- Trim round the root of a robot's forearm. It hides eight sunk screw heads and must come off without taking the arm apart.
- Datum: the forearm's end face. The ring sits on a step 84 mm across that runs 12 mm from this face to a shoulder. Beyond that the skin is 89 mm across.
- A link that doesn't turn with the forearm faces the end, 0.8 mm away.
- The hidden heads lie 6 mm from the end face. At the same height are two M3 threads, opposite each other.
- No load but wiping and knocks; it turns with the forearm at up to 180°/s.
- 800 arms a year, each with a complete ring.

A closed ring could only go on before the forearm is joined, so I split it into two equal halves, 1600 a year from one mould. Each spans 179.6°, which leaves about 0.3 mm at each joint for moulding tolerance.

The halves are 11.6 mm wide on the 12 mm step, 0.2 mm short at each end, so they can't reach into the turning gap. The wall is about 2.5 mm, which fills the step to the forearm's skin. Inside and outside both taper by 0.6 to 0.7° the same way. The half therefore pulls straight along its axis, and the wall stays even.

One countersunk M3 in the middle holds each half. Its hole is radial, square to the mould's pull, so I drill it afterwards and save a slide. The material is PC-ABS, coloured right through so that scratches hardly show.

CAD program (build123d, mm):

```python
"""Forearm ring."""

import math
from types import SimpleNamespace
from build123d import *

WRIST_R = 44.5
COARSE = {2.5: 0.45, 3: 0.5, 4: 0.7, 5: 0.8, 6: 1, 8: 1.25}
CLEAR = {2.5: 2.9, 3: 3.4, 4: 4.5, 6: 6.6, 8: 9}


def polar(r, angle):
    return r * math.cos(math.radians(angle)), r * math.sin(math.radians(angle))


def broken(profile):
    """Corners (r, z) or (r, z, chamfer) as a plain outline."""
    points = []
    for before, corner, after in zip([profile[-1], *profile], profile, [*profile[1:], profile[0]]):
        if len(corner) == 2:
            points.append(corner)
        else:
            points += [tuple(c + (o - c) * corner[2] / math.dist(corner[:2], other[:2]) for c, o in zip(corner[:2], other)) for other in (before, after)]
    return points


def section(profile):
    return Face(Wire.make_polygon([(r, 0, z) for r, z in broken(profile)]))


def turned(profile, cove=0):
    """cove: a radius in the profile's second corner."""
    face = section(profile)
    if cove:
        face = face.fillet_2d(cove, face.vertices().sort_by_distance((profile[1][0], 0, profile[1][1]))[:1])
    return Solid.revolve(face, 360, Axis.Z)


def holes(plane, spots, top, d, depth, kind="drill", through=False, head=None, pitch=None, sink=0, runout=3):
    """Like holes that go down into a plane from the height top. kind: drill, ream or tap; head: a counterbore's diameter and depth; sink: a countersink's diameter;
    runout: pitches drilled past a blind thread."""
    pitch = pitch or COARSE.get(d)
    core = round(d - pitch, 2) if kind == "tap" else d - 0.2 if kind == "ream" else d
    drilled = depth if through or kind == "drill" else depth + (runout * pitch if kind == "tap" else 1)
    return SimpleNamespace(plane=plane, spots=spots, top=top, d=d, depth=depth, kind=kind, through=through, head=head, pitch=pitch, core=core, drilled=drilled, sink=sink)


def drillings(sets):
    tools = []
    for h in sets:
        mouth = [(h.head[0] / 2, 3), (h.head[0] / 2, -h.head[1]), (h.d / 2, -h.head[1])] if h.head else [(h.sink / 2 + 0.2, 0.2), (h.d / 2, (h.d - h.sink) / 2)] if h.sink else [(h.d / 2, 0.2)]
        tip = [(h.core / 2, -h.depth), (h.core / 2, -h.drilled)] if h.drilled > h.depth else []
        end = h.depth + 0.2 * h.through
        tool = turned([(0, mouth[0][1]), *mouth, (h.d / 2, -end), *tip, (0, -max(end, h.drilled))])
        tools += [h.plane.location * Pos(x, y, h.top) * tool for x, y in h.spots]
    return tools


def facing(origin, way, x_dir=(1, 0, 0)):
    return Plane(origin, x_dir=x_dir, z_dir=way)


def radial(angle, z):
    return facing((0, 0, z), (*polar(1, angle), 0), (0, 0, 1))


ROOT_D = 84
BAND_WIDTH = 12
BAND = [(ROOT_D / 2 + 0.12, 0.2), (WRIST_R + 0.1, 0.2), (WRIST_R - 0.05, BAND_WIDTH - 0.2), (ROOT_D / 2, BAND_WIDTH - 0.2)]
BAND_HOLE = holes(radial(90, BAND_WIDTH / 2), [(0, 0)], WRIST_R, CLEAR[3], 3, through=True, sink=7)
drilled = True

with BuildPart() as half:
    revolve(Rot(0, 0, 0.2) * section(BAND), Axis.Z, 179.6)
    if drilled:
        add(drillings([BAND_HOLE]), mode=Mode.SUBTRACT)

result = half.part
```
